On the outer side of a prosthetic knee, this part keeps water and dirt away from the bearing and the end of the turning shaft, and gives the soft knee cover something to snap onto. Distances count from the knee's middle plane: the bearing's housing shows a 25 mm flange at 33.7 mm with a 21.9 mm spigot out to 36.5 mm, the shaft ends at 33.5 mm, and the cover's catches grip a 25 mm round that reaches out to 41 mm. It carries only the cover's pull and an occasional knock, has to stay tight under water, and is needed 1,000 times a year.

The cap is a plain cup, 25 mm across and 7.3 mm long, so it continues the flange and ends at 41 mm, where the cover expects its edge. I choose polycarbonate, which takes knocks without cracking. It is turned from bar, since a cup this simple doesn't need a mould at 1,000 a year.

A 22 mm bore slips over the 21.9 mm spigot and leaves 0.05 mm all round for adhesive. The rim lands on the flange, and silicone there keeps the water out. The bore is 3.8 mm deep, 1 mm more than the spigot is long, so the rim always seats first. Beyond it the room narrows to 19 mm, which leaves a 3 mm wall. The end is 1 mm thick, and its outer edge has a 0.3 mm chamfer.

The part in CadQuery (millimetres):

```python
"""Bearing cap."""

import cadquery as cq

INSERT_FLANGE_Y = 33.7
INSERT_SPIGOT_D = 22
INSERT_END_Y = 36.5
END_CAP_D = 25
END_CAP_Y = 41
END_CAP_ROOM_D = 19
END_CAP_T = 1
ANGLE_BOARD_T = 1

END_CAP = [
    (END_CAP_D / 2, INSERT_FLANGE_Y),
    (END_CAP_D / 2, END_CAP_Y - 0.3),
    (END_CAP_D / 2 - 0.3, END_CAP_Y),
    (0, END_CAP_Y),
    (0, END_CAP_Y - END_CAP_T),
    (END_CAP_ROOM_D / 2, END_CAP_Y - END_CAP_T),
    (END_CAP_ROOM_D / 2, INSERT_END_Y + ANGLE_BOARD_T + 0.3),
    (END_CAP_ROOM_D / 2 + 0.3, INSERT_END_Y + ANGLE_BOARD_T),
    (INSERT_SPIGOT_D / 2, INSERT_END_Y + ANGLE_BOARD_T),
    (INSERT_SPIGOT_D / 2, INSERT_FLANGE_Y + 0.3),
    (INSERT_SPIGOT_D / 2 + 0.3, INSERT_FLANGE_Y),
]

cap = cq.Workplane("XZ").polyline(END_CAP).close().revolve(360, (0, 0, 0), (0, 1, 0))

result = cap
```
